This arm alone passes the elbow's torque to a robot's forearm tube, 60 mm above the axis. Datum: elbow axis, forearm toward -x, y up; z from the mid-plane.

- Output at z 31: bore 20; on a 27 circle six M3 threads (30° and every 60°) and three 3 mm dowels (0°, 120°, 240°), 3.5 proud. It lies in a 37 hole.
- Upper arm, turning past: side at z 35, end radius 29.7.
- Tube: 30 square, centred on y 60, from x -36 forward. Four 8 mm spacers with M4 threads, at x -43 and -56, y 52.5 and 67.5, end at z 18.
- Cover, 1.4 thick: outside at z 46, sloping from y 32 to z 33 at y 73; outline (-21.5, -26), (14.5, -26), (32.5, 1.5), (-14, 70), (-30, 83), (-82.5, 83). One M2 screw at (-23.5, 49.5), seated at z 35.
- Peak torque: 60 N m.
- 400 a year.

The output faces out of the upper arm's side and the tube lies within the arm's width, so this piece must step inward above the arm. It is milled from 6061 as one solid: a joint in the crank would have to pass the whole 60 N m.

The web beside the arm is 5 thick, from z 36, and has no pockets. Above y 31.5, clear of the arm's 29.7, it cranks in. Behind the tube the crank is 14 thick, from z 21 to 35, and ends in a heel rounded 5.

On the tube, one spacer has a round seat and the one across the diagonal a slot. They are 19.9 apart, so each takes 3.0 kN at peak without friction: 170 MPa on 8 x 2.2, which this alloy bears. A ledge under the tube guides it in assembly.

At the output three dowels carry and centre, and the 19.8 spigot only leads. Spigot, dowel holes and spacer seats are cut in one set-up, so elbow and tube stay true.

CAD program (FreeCAD, mm):

```python
"""Drive dog-leg. It passes all the elbow's torque, so its web is solid, and its crank is full behind the tube and ends in a round heel."""

import math
import FreeCAD as App
import Part
from FreeCAD import Vector

DOG = 60
PITCH = {2: 0.4, 2.5: 0.45, 3: 0.5, 4: 0.7}
CLEAR = {2: 2.4, 2.5: 2.9, 3: 3.4, 4: 4.5}
SUNK = 2.24
LEAD_IN = 0.4
TUBE_PLAY = 0.2
SLEEVE_D = 8
SLEEVE_SLIP = 8.02
SLEEVE_PROUD = 3
SLEEVE_FLOAT = 0.2
SLEEVE_GRIP = 2.5
SLEEVE_HEAD = 8.2
DOWEL_SLIP = 3.02
OUT_R = 13.5
SIZES = {"short": (8, 10, 0), "yaw": (10, 10, 0), "medium": (16, 10, 0), "long": (18, 14, 0), "paired": (16, 10, 11)}  # lengths of gear set and stator stack, and what a pair of output bearings adds
OUT_D = 35
OUT_PROUD = 1
PILOT_D = 20
PILOT_H = 1.5
HOLLOW_D = 16
PILOT_FREE = 0.2  # where three pins centre a link or a carrier, its spigot only leads it on
DOG_OUTLINE = [(-21.5, -26), (14.5, -26), (32.5, 1.5), (-14, 70), (-30, 83), (-82.5, 83)]
DOG_CORNER = 8
DOG_IN, DOG_PLATE_OUT, DOG_BLOCK_OUT, DOG_PAD_OUT, DOG_CLEAR = 36, 41, 35, 26, 31.5
DOG_STEP_IN, DOG_DRIVE_LAP, DOG_HEEL_X, DOG_HEEL_R = 21, 40, -6, 5
DOG_SCREW = (-23.5, 49.5)
FORE_TUBE = 30
FORE_TUBE_X = (-211, -36)
DOG_BOLTS = [(x, DOG + y) for x in (-56, -43) for y in (-7.5, 7.5)]


def polar(r, angles):
    return [(r * math.cos(math.radians(a)), r * math.sin(math.radians(a))) for a in angles]


def length(size):
    return 28 + sum(SIZES[size])


OUT_HOLES, OUT_DOWELS = polar(OUT_R, range(30, 360, 60)), polar(OUT_R, (0, 120, 240))  # shoulder and elbow take three dowels, the others the first
LONG_HALF = length("long") / 2


def under(z, points):
    """Places on a face that looks down."""
    return [App.Placement(Vector(x, y, z), App.Rotation(Vector(1, 0, 0), 180)) for x, y in points]


def over(z, points):
    """Places on a face that looks up."""
    return [App.Placement(Vector(x, y, z), App.Rotation()) for x, y in points]


def cut(shape, tools):
    for tool in tools:
        shape = shape.cut(tool)
    return shape


def holes(places, d, depth):
    drill = Part.makeCylinder(d / 2, depth, Vector(0, 0, -depth))
    return [drill.transformed(p.toMatrix()) for p in places]


def cones(places, r, mouth_r, depth):
    sink = Part.makeCone(r, mouth_r, depth, Vector(0, 0, -depth))
    return [sink.transformed(p.toMatrix()) for p in places]


def tapped(places, d, depth):
    """A blind thread, with its core hole three pitches deeper."""
    return holes(places, d, depth) + holes(places, d - PITCH[d], depth + 3 * PITCH[d])


def reamed(places, d, depth):
    """A blind fit, with its drilled hole a little deeper."""
    return holes(places, d, depth) + holes(places, round(d - 0.2, 1), depth + 0.6)


def countersunk(places, d, depth):
    return holes(places, CLEAR[d], depth) + cones(places, CLEAR[d] / 2, SUNK * d / 2, (SUNK * d - CLEAR[d]) / 2)


def seat(place, d, depth):
    """A bore with a lead-in."""
    return holes([place], d, depth) + cones([place], d / 2, d / 2 + LEAD_IN, LEAD_IN)


def disc(d, z0, z1):
    return Part.makeCylinder(d / 2, z1 - z0, Vector(0, 0, z0))


def block(x0, x1, y0, y1, z0, z1):
    return Part.makeBox(x1 - x0, y1 - y0, z1 - z0, Vector(x0, y0, z0))


def prism(points, z0, z1):
    corners = [Vector(p[0], p[1], z0) for p in points]
    return Part.Face(Part.makePolygon(corners + corners[:1])).extrude(Vector(0, 0, z1 - z0))


def round_corners(shape, points, radius):
    """Rounds the upright edges that stand at the points."""
    edges = []
    for e in shape.Edges:
        c = e.CenterOfMass
        if e.BoundBox.ZLength > 1 and any(math.hypot(c.x - p[0], c.y - p[1]) < 0.3 for p in points):
            edges.append(e)
    return shape.makeFillet(radius, edges)


def turned(outline):
    """Revolves (diameter, z) points about z."""
    points = [Vector(d / 2, 0, z) for d, z in outline]
    half = Part.Face(Part.makePolygon(points + points[:1]))
    return half.revolve(Vector(0, 0, 0), Vector(0, 0, 1), 360)


def output_pilot(shape, z, way, depth, dowels):
    """On the face at z that an output flange meets: the spigot, which points along way, and the holes for the dowels."""
    d = PILOT_D - PILOT_FREE
    spigot = turned([(0, z), (d, z), (d, z + way * (PILOT_H - LEAD_IN)), (d - 2 * LEAD_IN, z + way * PILOT_H), (0, z + way * PILOT_H)])
    shape = shape.fuse(spigot).removeSplitter()
    return cut(shape, reamed((over if way > 0 else under)(z, dowels), DOWEL_SLIP, depth))


def inset(points, by):
    """An anticlockwise outline, drawn in all round."""
    out = []
    for a, b, c in zip(points[-1:] + points[:-1], points, points[1:] + points[:1]):
        n, m = (Vector(p[1] - q[1], q[0] - p[0], 0).normalize() for p, q in ((a, b), (b, c)))
        corner = Vector(b[0], b[1], 0) + (n + m) * (by / (1 + n.dot(m)))
        out.append((corner.x, corner.y))
    return out


def head_seat(tube):
    return tube / 2 + SLEEVE_PROUD + SLEEVE_GRIP


def slot_wire(d, z):
    """A slot along x, centred on the z axis."""
    r, f = d / 2, SLEEVE_FLOAT
    return Part.Wire([
        Part.LineSegment(Vector(-f, -r, z), Vector(f, -r, z)).toShape(),
        Part.Arc(Vector(f, -r, z), Vector(f + r, 0, z), Vector(f, r, z)).toShape(),
        Part.LineSegment(Vector(f, r, z), Vector(-f, r, z)).toShape(),
        Part.Arc(Vector(-f, r, z), Vector(-f - r, 0, z), Vector(-f, -r, z)).toShape(),
    ])


def sleeve_seats(tube, points):
    """In the face of a plate beside a tube: one round seat, a slot that points at it from across the diagonal, and two seats with room all round; the screws' heads are sunk from behind."""
    face, deep = tube / 2 + TUBE_PLAY, SLEEVE_PROUD - TUBE_PLAY
    first, slotted, fitted, last = points
    tools = seat(under(face, [fitted])[0], SLEEVE_SLIP, deep)
    tools += holes(under(face, [first, last]), SLEEVE_D + 2 * SLEEVE_FLOAT, deep)
    along = Vector(fitted[0] - slotted[0], fitted[1] - slotted[1], 0)
    toward = App.Placement(Vector(slotted[0], slotted[1], face), App.Rotation(Vector(1, 0, 0), along))
    slot = Part.Face(slot_wire(SLEEVE_SLIP, 0)).extrude(Vector(0, 0, deep))
    lead_in = Part.makeLoft([slot_wire(SLEEVE_SLIP + 2 * LEAD_IN, 0), slot_wire(SLEEVE_SLIP, LEAD_IN)], True, True)
    tools += [s.transformed(toward.toMatrix()) for s in (slot, lead_in)]
    tools += holes(over(head_seat(tube), points), CLEAR[4], SLEEVE_GRIP)
    tools += holes(under(head_seat(tube), points), SLEEVE_HEAD, 6)
    return tools


def dog_leg(crank_in, lap):
    """A web beside the elbow, cranked in above the upper arm to a pad with a ledge for the tube. Behind the tube the crank reaches in to crank_in; the web laps it up to lap."""
    half, outline = FORE_TUBE / 2, inset(DOG_OUTLINE, 2.9)
    end, crank = FORE_TUBE_X[1], DOG_CLEAR + 6
    notch = [(-90, 90), (-90, DOG + half - 1), (end, DOG + half - 1), (end, 54), (-17, 54), (DOG_HEEL_X, crank), (40, crank - 23), (40, 90)]
    part = prism(outline, half - 2.5, DOG_PLATE_OUT).cut(prism(notch, half - 2.5, DOG_PLATE_OUT))
    part = round_corners(part, [*outline[:3], (end, 54), (DOG_HEEL_X, crank)], DOG_CORNER - 2.5)
    pad = block(end + 4 - 70, end + 4, DOG - 12, DOG - 12 + 50, DOG_PAD_OUT, DOG_PAD_OUT + DOG_PLATE_OUT)
    pad = pad.makeFillet(3.2, [e for e in pad.Edges if e.BoundBox.ZLength > 1])
    part = cut(part, [
        block(-90, 40, -30, DOG_CLEAR, 0, DOG_IN),
        block(-90, 40, -30, DOG - half - 4, 0, DOG_STEP_IN),
        block(end, 40, -30, 90, 0, crank_in),
        block(-90, 40, DOG - half - TUBE_PLAY, 90, 0, half + TUBE_PLAY),
        block(-90, 40, lap, 90, DOG_BLOCK_OUT, 50),
        block(DOG_HEEL_X, 40, -30, 90, 0, DOG_IN),
        pad,
    ]).removeSplitter()
    part = cut(part, tapped(over(DOG_BLOCK_OUT, [DOG_SCREW]), 2, 6))
    return cut(part, sleeve_seats(FORE_TUBE, DOG_BOLTS))


face, blank = LONG_HALF + OUT_PROUD, dog_leg(DOG_STEP_IN, DOG_DRIVE_LAP)
part = round_corners(blank, [(DOG_HEEL_X, DOG_CLEAR)], DOG_HEEL_R)
part = part.fuse(disc(OUT_D, face, DOG_IN)).removeSplitter()
part = output_pilot(part, face, -1, 4.5, OUT_DOWELS)
part = part.cut(disc(HOLLOW_D, face + 1, DOG_PLATE_OUT))
part = cut(part, countersunk(over(DOG_PLATE_OUT, OUT_HOLES), 3, DOG_PLATE_OUT - face))

result = part.removeSplitter()
Part.show(result)
```
